Two shafts face each other end to end and need joining. Measure from the outer face of a bush's flange, along the common axis. The driven steel axle comes out of the bush and ends at 7.5 mm; it is 4.95 mm in diameter with one flat, 2 mm from the axis, from 0.2 mm to its end. The gear motor's plastic shaft, 5.4 mm with two flats 3.7 apart, has its tip at 9 mm and leaves the motor's face at 18 mm.

The part also has to keep the axle from wandering endways, with a few tenths of play. Motor and bush may be slightly out of line, and the motor must pull off without tools reaching the joint. Free space round the axis is 22 mm in diameter. The motor stalls at 0.08 N m and runs both ways. Two a year are enough.

One end is fixed, the other floats. The axle's socket has a matching flat and an M3 set screw with a steel nut in a slot, so the coupler stays on the axle. The motor's shaft only slides into a socket with two flats and 0.2 mm of play. That takes up small misalignment and lets the motor pull straight off. It costs about 3 degrees of slack each way.

The block is 17 mm long, from 0.2 to 17.2 on the given scale. Bush flange and motor shaft tip thus each leave 0.2 mm, which holds the axle endways. A 1.3 mm web separates the sockets.

It is 14 mm square with rounded edges, under 20 mm across its corners, so it turns freely in the 22 mm space. PETG printed solid, with both sockets upright and 0.1 mm layers, gives clean flats and is ample for 0.08 N m.

The nut's slot is 2.1 mm wide, because an ISO 4035 M3 nut may be 1.8 mm thick. A slot of 1.8 mm would leave such a nut no play; this one leaves 0.3 mm, with 1 mm of wall to the axle's socket.

The model, in build123d:

```python
"""Coupler. The gear motor's shaft enters at z = 0 and floats there on its flats; the axle enters at the top and is held by a set screw."""

from build123d import *

CLEARANCE = {3: 3.4, 4: 4.5}
PUSH, SLIDE = 0.2, 0.3  # play of printed fits
LEAD_IN = 0.4
NUT_AF, NUT_T = 5.5, 1.8  # thin nut ISO 4035 M3, at its thickest
TOWER_W = 80
FACE_Y = TOWER_W / 2
AXLE_D, AXLE_FLAT = 4.95, 2  # runs in 5 mm bushes; the flat's distance from the axis
AXLE_DRIVEN = 48.5
BUSH_T = 1
END_PLAY = 0.2  # at each end of the coupler, which locates the axle between bush and motor shaft
COLLAR_D = 16
SET_SCREW_IN = 3.8
NUT_R = 5.2
COUPLER_W, COUPLER_Y, COUPLER_L = 14, FACE_Y + BUSH_T + END_PLAY, 17
MOTOR_Y = 59  # TT gear motor: its face toward the axle; like COUPLER_Y and AXLE_DRIVEN, it counts from 41 mm before the outer face of the bush's flange
MOTOR_SHAFT, MOTOR_FLAT, MOTOR_OUT = 5.4, 3.7, 9
UP = (Align.CENTER, Align.CENTER, Align.MIN)
CUT = Mode.SUBTRACT


def block(xs, ys, zs, mode=Mode.ADD):
    """A box between the given limits."""
    with Locations((sum(xs) / 2, sum(ys) / 2, sum(zs) / 2)):
        Box(abs(xs[1] - xs[0]), abs(ys[1] - ys[0]), abs(zs[1] - zs[0]), mode=mode)


def set_screw_seat(end, inward):
    """Hole for a set screw along +y, and a slot for its nut from the face at z = end; inward is +1 or -1 along z."""
    at = end + inward * SET_SCREW_IN
    block((-(NUT_AF + PUSH) / 2, (NUT_AF + PUSH) / 2), (NUT_R - NUT_T - SLIDE, NUT_R), (end, at + inward * 0.6 * NUT_AF), CUT)
    with Locations(Location((0, 0, at), (-90, 0, 0))):
        Cylinder(CLEARANCE[3] / 2, COLLAR_D, align=UP, mode=CUT)


def d_section(d, flat):
    with BuildSketch() as section:
        Circle(d / 2)
        with Locations((0, flat + d / 2)):
            Rectangle(d, d, mode=CUT)
    return section.sketch


def flatted_section(d, across):
    with BuildSketch() as section:
        Circle(d / 2)
        Rectangle(across, d, mode=Mode.INTERSECT)
    return section.sketch


motor_depth, axle_depth = COUPLER_Y + COUPLER_L - MOTOR_Y + MOTOR_OUT + END_PLAY, AXLE_DRIVEN - COUPLER_Y
with BuildPart() as coupler:
    Box(COUPLER_W, COUPLER_W, COUPLER_L, align=UP)
    fillet(coupler.edges().filter_by(Axis.Z), 0.6)
    extrude(flatted_section(MOTOR_SHAFT + PUSH, MOTOR_FLAT + PUSH), amount=motor_depth, mode=CUT)  # pushes onto the TT gear motor's shaft
    extrude(Pos(0, 0, COUPLER_L) * d_section(AXLE_D + PUSH, AXLE_FLAT + PUSH / 2), amount=-axle_depth, mode=CUT)
    chamfer(coupler.faces().sort_by(Axis.Z)[0].inner_wires()[0].edges() + coupler.faces().sort_by(Axis.Z)[-1].inner_wires()[0].edges(), LEAD_IN)
    set_screw_seat(COUPLER_L, -1)

result = coupler.part
```
